If the controller of a robot arm fails, something solid must end the turret's rotation. This part hangs from a lug on the turret and runs against a steel block on the base.

- Datum: the underside of a 4 mm ledge in the lug, with a 9 mm hole through it and room for a screw head above.
- The lug can be bored from below to suit; its socket is 29.5 mm deep. The lug is about 48 mm wide.
- The part's axis is 138 mm from the turning axis.
- The block reaches from 94 to 114 mm below the datum, where the base's top face lies. Nothing may touch that face.
- A urethane sleeve, 16 mm bore and 20 mm long, is bonded on the lower end.
- The drive can push with 980 N m and must not bend the part.
- An overrun at full speed may bend it but not break it off; it is then replaced.
- 120 a year.

The drive's peak gives 980 / 0.138 = 7.1 kN. The pin ends 110 mm below the ledge, 4 mm clear of the base, so it meets the block over 16 mm, centred 102 mm down. That is 72.5 mm below the socket's mouth, and the bending moment there is 515 N m.

At 22 mm diameter the stress is 515,000 / 1,037 = 497 MPa. Quenched and tempered 42CrMo4 yields at about 750 MPa in this size. An 18 mm pin would see 899 MPa and bend. The steel is also tough, but a sharp inside corner where the shank meets the collar would lie just where the bending is greatest, and an overrun could crack the pin off there. That corner therefore has a radius of 2 mm. The collar's top lies 32 mm below the ledge, so the radius begins 0.5 mm under the socket's mouth. The lug needs no chamfer to clear it, which would lengthen the lever.

It is turned from bar and blackened. The shank is 0.06 mm under 22 to slide into its bore, and an M8 thread in its top lets one screw pull it against the ledge. A 28 mm collar lies just under the socket and runs down to the shaft in a short cone. The last 20 mm are turned to 16 for the sleeve.

The model, in CadQuery:

```python
"""Stop pin."""

import cadquery as cq

PITCH = {3: 0.5, 4: 0.7, 5: 0.8, 6: 1, 8: 1.25, 10: 1.5, 12: 1.75, 16: 2}
TAP_DRILL = {3: 2.5, 4: 3.3, 5: 4.2, 6: 5, 8: 6.8, 10: 8.5, 12: 10.2, 16: 14}
LEAD = 0.6  # lead-in of bores and spigots

PIN_D = 22
PIN_L = 110
PIN_SHANK, PIN_COLLAR, PIN_TIP, PIN_BUFFER_L = 30, (28, 6), 16, 20  # it tapers from a collar to a buffered tip
PIN_FILLET = 2  # between shank and collar, within the collar's height, so that it stays under the socket's mouth


def stop_pin_profile():
    r, tip, collar, neck = PIN_D / 2 - 0.03, PIN_TIP / 2 - 0.03, PIN_COLLAR[0] / 2, -PIN_SHANK - PIN_COLLAR[1]
    return [
        (0, -PIN_L),
        (tip - 1, -PIN_L),
        (tip, 1 - PIN_L),
        (tip, PIN_BUFFER_L - PIN_L),
        (r, neck - 4),
        (r + 1, neck - 1),
        (collar, neck),
        (collar, -PIN_SHANK - PIN_FILLET),
        (r, -PIN_SHANK - PIN_FILLET),
        (r, -LEAD),
        (r - LEAD, 0),
        (0, 0),
    ]


pin = cq.Workplane("XZ").polyline(stop_pin_profile()).close().revolve(360, (0, 0), (0, 1))

shoulder = pin.edges("%CIRCLE").filter(lambda e: abs(e.Center().z + PIN_SHANK + PIN_FILLET) < 0.1)
pin = shoulder.sort(lambda e: e.radius())[0].fillet(PIN_FILLET)  # the inner of its two edges

# A blind thread, drilled three pitches deeper.
pin = pin.faces(">Z").workplane(origin=(0, 0, 0)).cboreHole(TAP_DRILL[8], 8, 19, 19 + 3 * PITCH[8])

result = pin
```
